A small camera in the nose of a quadcopter hangs between two upright side plates. Design the plate that serves on either side. Datum: the camera's pivot, with distances forward and up, in mm.

- The floor lies 15.5 below the pivot and the deck's underside 20.5 above it. Posts set that gap of 36.0.
- The floor has a slot 3.1 wide, 6.1 long and 3 deep, centred 15 ahead of the pivot.
- The deck has a pocket of the same outline, 1.5 deep, centred 7 behind the pivot.
- One M2 screw passes through the plate into the camera. It presses a 9 mm square rubber pad against the plate's inner face.
- The plate must stand without play and without screws of its own.
- It works outdoors in dry weather.
- 3,000 a year.

With no screws allowed, the deck has to do the clamping. The plate measures 36.1 mm between its shoulders, 0.1 mm more than the gap, so closing the deck grips it lightly.

It is routed from 3 mm phenolic laminate, which enters the 3.1 mm slots with 0.1 mm of play. Each tab is 6 mm wide. The lower one is 2.8 mm long and the upper one 1.3 mm, both shorter than their slots are deep, so the shoulders seat first. Round reliefs of 1.1 mm radius beside the tabs remove the corners that a router would leave there. The tab ends are chamfered 0.5 mm to find the slots.

Since the slots lie 22 mm apart from front to rear, the outline leans back from foot to head. A 2.2 mm hole takes the pivot screw. A small window ahead of the pivot cuts slightly into the pad's seat. Both faces are the same, so one piece fits left and right.

CAD program (build123d, mm):

```python
"""Camera plate. Lies flat, with the camera's pivot at the origin; x runs rearward and y up."""

from build123d import *

PLATE_T, ARM_T, BAY_H = 3, 8, 25
BOTTOM_Z = 3  # underside of the floor; the quadcopter stands on screw heads below it
ARM_Z = BOTTOM_Z + PLATE_T
MID_Z = ARM_Z + ARM_T
BAY_Z = MID_Z + PLATE_T
DECK_Z = BAY_Z + BAY_H
M2_CLEAR = 2.2
NIP = 0.1  # the plate is this much taller than the posts, so that the deck clamps it
CAMERA_Y = -161
CAMERA_Z = 21.5
CHEEK_FOOT, CHEEK_HEAD = ARM_Z - NIP / 2, DECK_Z + NIP / 2
CHEEK_EDGE = [(-183, 18, 3), (-163, CHEEK_HEAD, 0.5), (-145, CHEEK_HEAD, 0.5), (-145, 21, 3), (-167, CHEEK_FOOT, 0.5), (-183, CHEEK_FOOT, 0.5)]
CHEEK_WINDOW = [(-174, 15.5, 1.1), (-170, 22, 1.1), (-163.5, 22, 1.1), (-166.5, 15.5, 1.1)]
FOOT_TAB, HEAD_TAB, TAB_W, FOOT_TAB_H, HEAD_TAB_H = -176, -154, 6, 2.8, 1.3
TAB_CHAMFER = 0.5
RELIEF_R = 1.1


def outline(corners):
    """A face from (x, y, corner radius)."""
    with BuildSketch(mode=Mode.PRIVATE) as sketch:
        with BuildLine():
            FilletPolyline(*[c[:2] for c in corners], radius=[c[2] for c in corners], close=True)
        make_face()
    face = sketch.face()
    return face if face.normal_at().Z > 0 else -face


def pair(point):
    return [(sx * point[0], point[1]) for sx in (1, -1)]


def about_pivot(corners):
    return [(y - CAMERA_Y, z - CAMERA_Z, r) for y, z, r in corners]

def tab(height):
    w, end = TAB_W / 2, height - TAB_CHAMFER
    half = [(w - TAB_CHAMFER, -height), (w, -end), (w, end), (w - TAB_CHAMFER, height)]
    return half + [(-x, -y) for x, y in half]

with BuildPart() as plate:
    with BuildSketch():
        add(outline(about_pivot(CHEEK_EDGE)))
        add(outline(about_pivot(CHEEK_WINDOW)), mode=Mode.SUBTRACT)
        for y, z, height in ((FOOT_TAB, CHEEK_FOOT, FOOT_TAB_H), (HEAD_TAB, CHEEK_HEAD, HEAD_TAB_H)):
            with Locations((y - CAMERA_Y, z - CAMERA_Z)):
                Polygon(*tab(height), align=None)
                with Locations(*pair((TAB_W / 2 + RELIEF_R, 0))):  # reliefs let the shoulders seat
                    Circle(RELIEF_R, mode=Mode.SUBTRACT)
    extrude(amount=PLATE_T)
    Hole(M2_CLEAR / 2)

result = plate.part
```
